- Keeps a motor's rear wiring from touching the metal end cover. Datum: the cover's flat inner floor and the motor's axis.
- Floor: free and flat from diameter 52, where the bearing boss ends, to diameter 76, where the corner radius begins.
- Leads curve over the floor and come within 0.3 mm of it.
- Lead joints stand on a 68 mm circle; winding pins stand on a 74 mm circle, with their tips 6.7 mm above the floor.
- It must stay in place before and after the motor is closed, with no fixing holes in the cover.
- Warm, dry interior at about 100 °C; no load.
- 30,000 a year.

Only 0.3 mm is left under the leads, so this is a film, not a moulding: 0.25 mm polyester, self-adhesive and cut with a steel-rule die.

The 53 mm hole clears the boss by 0.5 mm all round. The 74 mm outside stays 1 mm short of the corner radius, so the film lies flat and its edge doesn't lift.

That covers the lead joints, and the leads where they come near the floor. The winding pins stand right above the film's edge, so their outer halves rely on the 6.7 mm of air beneath them.

A plain ring fits at any angle; it only has to be centred on the boss when it is stuck in.

The part in FreeCAD (millimetres):

```python
"""Insulating ring."""

import FreeCAD as App
import Part
from FreeCAD import Vector

FILM_OD, FILM_ID, FILM_T = 74, 53, 0.25
outer_d = FILM_OD
inner_d = FILM_ID
length = FILM_T

outer = Part.makeCylinder(outer_d / 2, length)
inner = Part.makeCylinder(inner_d / 2, length + 2, Vector(0, 0, -1))
piece = outer.cut(inner)

result = piece
Part.show(result)
```
